- The last bone of a robot's finger or thumb, for every digit of both hands; ten a year.
- Datum: the hinge pin, 3 mm thick. The bone hangs down from it and bends 85° forward from straight.
- The bone above ends in a fork with a gap of 5.7 mm. Its rounded cheeks have a radius of 6.8 mm. Behind the pin, two horns reach 7.1 mm down, to stop this bone when straight.
- The closing cord, 0.6 mm, arrives 4.6 mm in front of the pin and ends in this bone. It pulls with up to 60 N.
- An elastic opening cord, 2 mm, passes behind the pin and ends here too, 4.6 mm behind the axis, with 3 to 11 N.
- Neighbouring fingers stand 18 mm apart.
- The tip touches visitors' objects.

One shape has to fit both hands, so I make it symmetrical from side to side. The body is 14 mm round, with a domed tip 27.6 mm from the pin. Its square upper end sits at 7.1 mm, where the horns meet it, and clears the fork's cheeks by 0.3 mm as it bends.

A tongue 5.4 mm wide enters the fork. A groove 2.5 mm wide runs round its middle, down to 3.3 mm radius, and the elastic lies in it.

Both cords end in knots. The elastic's sits in a 5 mm pocket in the back, the closing cord's in a 4 mm pocket in front, and 5 mm of bone stays between them. A knot 2.4 mm across presses on the edge of its 1 mm hole with about 16 MPa at 60 N. The channel above flares, so a bent finger's cord meets no edge.

Pockets, groove and flared channel come out of sintered PA12 without tools.

CAD program (build123d, mm):

```python
"""Distal phalanx."""

import math
from collections import namedtuple
from functools import cache
from build123d import *

X = (1, 0, 0)
Y = (0, 1, 0)
FRONT = (0, -1, 0)
IN = (-1, 0, 0)
LEFT = 1
PLAY = 0.3  # between a sintered face and what moves on it
PHALANX = {"proximal": 45, "middle": 28, "distal": 22}
Spindle = namedtuple("Spindle", "shaft flat flange barrel journal start hub end rim tip grub cord knot_hole knot knot_depth bush bush_length")
SPINDLES = {"small": Spindle(4, 1.5, 9, 7, 4, 3, 8, 14, 15, 20, 2.5, 0.6, 1.6, 3.5, 3, 6, 4), "large": Spindle(6, 2.5, 13, 10, 5, 3.5, 10, 19, 20.5, 26, 3, 1.5, 1.8, 4.5, 5, 7, 5)}
KNOT_HOLES = {0.6: 1, 1.5: 1.8, 2: 2.3}
FINGER_WIDTH, FINGER_R, KNUCKLE_R, FINGER_TONGUE, TONGUE_R, GROOVE_R, GROOVE_WIDTH = 16, 7, 6.8, 5.4, 6.2, 3.3, 2.5
FINGER_SHOULDER, HORN_FROM = KNUCKLE_R + PLAY, 1  # from a pin to the square ends of both bones. The horns on a fork's back meet the next bone's end when the finger is straight
CHANNEL_AT, CHANNEL, CHANNEL_FLARE = 4.6, (3.4, 4.9, 1.8), 3.5  # the closing cord's channel: floor, roof and width, and the radius of the roof at its mouths
POCKET_AT, POCKET_D, POCKET_FLOOR = 14, 5, 2  # on each side of a hinge, a pocket in the bone's back takes the knot of that hinge's return
FINGER_PIN = (3, 14, 5, 1)
FINGER_SEAT = 6.6


def sided(point, side):
    x, y, z = point
    return Vector(side * x, y, z)


RETURN_D = 2


def spot(at, axis, out=None, side=LEFT):
    """A place with its z along axis and its x toward out."""
    z = sided(axis, side).normalized()
    x = sided(out or (Y if abs(z.X) > 0.9 else X), side)
    x = x if z.cross(x).length > 1e-3 else z.cross(Vector(1, 2, 3))
    return Plane(sided(at, side), x_dir=x - z * x.dot(z), z_dir=z).location


def rod(d, start, end, x=0, y=0):
    return Solid.make_cylinder(d / 2, end - start, Plane((x, y, start)))


def block(x0, x1, y0, y1, z0, z1):
    return Solid.make_box(x1 - x0, y1 - y0, z1 - z0, Plane((x0, y0, z0)))


def turning(*points):
    """The solid of revolution about z of the outline (radius, z). A third number rounds that corner."""
    outline = Face(Wire.make_polygon([(r, 0, z) for r, z, *_ in points]))
    for r, z, radius in (point for point in points if len(point) == 3):
        outline = outline.fillet_2d(radius, outline.vertices().sort_by_distance((r, 0, z))[:1])
    return Solid.revolve(outline, 360, Axis.Z)


def both_ways(points):
    """An outline (radius, z), and then its mirror image about z = 0."""
    return [*points, *((r, -z) for r, z in points[::-1])]


@cache
def barrel(r, start, end, edge):
    """A cylinder along z; a small edge is chamfered, a large one rounded."""
    plain = Rot(0, 0, 55) * rod(2 * r, start, end)
    rims = plain.edges().filter_by(GeomType.CIRCLE)
    return plain.fillet(edge, rims) if edge >= 4 else plain.chamfer(0.65 * edge, None, rims)


def knuckle_fork(length, end):
    """About its pin: a round bone of this length that ends in a fork, with the two horns that stop the next bone."""
    half, r = (FINGER_TONGUE + PLAY) / 2, FINGER_R
    with BuildPart() as fork:
        add(Rot(0, 0, 50) * turning((0, -FINGER_SHOULDER), (r, -FINGER_SHOULDER), (r, length, end) if end else (r, length), (0, length)))
        add(block(-r - 1, HORN_FROM, -r - 1, r + 1, -r - 1, 0), mode=Mode.SUBTRACT)
        add(spot((0, 0, 0), Y, (1, 0, 1)) * barrel(KNUCKLE_R, -FINGER_WIDTH / 2, FINGER_WIDTH / 2, 1))
        add(block(-r - 1, r + 1, -half, half, -r - 1, FINGER_SHOULDER), mode=Mode.SUBTRACT)
    return fork.part.solid()


def knuckle_hole(headed=True):
    """The hole in a fork in which its pin is glued. The head sinks in on either side, since the bones serve both hands."""
    r, head = FINGER_PIN[0] / 2 + 0.05, FINGER_PIN[2] / 2 + 0.2
    return spot((0, 0, 0), FRONT) * (turning(*both_ways([(0, 12), (head, 12), (head, FINGER_SEAT), (r + 0.3, FINGER_SEAT), (r, FINGER_SEAT - 0.3)])) if headed else rod(2 * r, -8.9, 8.9))


def cord_channel(low, high, mouths=(True, True)):
    """For a digit's closing cord. At a mouth the roof curves away, so that the cord of a bent finger meets no edge."""
    (floor, roof, width), run = CHANNEL, CHANNEL_FLARE * math.sin(math.radians(45))
    with BuildPart() as channel:
        with BuildSketch(Plane.XZ):
            with BuildLine():
                Line((-floor, low), (-floor, high))
                Line((-roof, low + run * mouths[0]), (-roof, high - run * mouths[1]))
                for z, way, flared in zip((low, high), (-1, 1), mouths):
                    lip = (-roof - (CHANNEL_FLARE - run) * flared, z)
                    Line((-floor, z), lip)
                    if flared:
                        TangentArc((-roof, z - way * run), lip, tangent=(0, way))
            make_face()
        extrude(amount=width / 2, both=True)
    return channel.part.solid()


def return_anchor(way):
    """From a hinge's pin, up or down the bone: the hole for its return, and the pocket for that cord's knot."""
    return [rod(KNOT_HOLES[RETURN_D], *sorted((way * (FINGER_SHOULDER - 0.5), way * POCKET_AT)), CHANNEL_AT), spot((0, 0, way * POCKET_AT), X) * rod(POCKET_D, POCKET_FLOOR, 2 * FINGER_R)]


name = "distal"

length, start, r = PHALANX[name], -FINGER_SHOULDER, FINGER_R
end = Pos(0, 0, -length)
if name == "distal":
    body = Rot(0, 0, 50) * turning((0, start), (r, start), (r, -length - 5.6, r - 1), (0, -length - 5.6))
    hollows = [cord_channel(start - 3, start, (False, True)), rod(KNOT_HOLES[SPINDLES["small"].cord], -POCKET_AT, start - 2, -CHANNEL_AT), spot((0, 0, -POCKET_AT), IN) * rod(4, 3, 2 * r)]
else:
    body = end * knuckle_fork(length + start, 0)
    hollows = [cord_channel(-length - start, start), *(end * hollow for hollow in (knuckle_hole(), *return_anchor(1)))]
with BuildPart() as part:
    add(body)
    for radius, near, far in ((GROOVE_R, -GROOVE_WIDTH, GROOVE_WIDTH), (TONGUE_R, GROOVE_WIDTH, FINGER_TONGUE), (TONGUE_R, -FINGER_TONGUE, -GROOVE_WIDTH)):
        with BuildSketch(Plane.XZ.offset(near / 2)):
            Circle(radius)
            Rectangle(2 * radius, FINGER_SHOULDER, align=(Align.CENTER, Align.MAX))
            Circle((FINGER_PIN[0] + PLAY) / 2, mode=Mode.SUBTRACT)
        extrude(amount=(far - near) / 2)
    for hollow in (*return_anchor(-1), *hollows):
        add(hollow, mode=Mode.SUBTRACT)

result = part.part
```
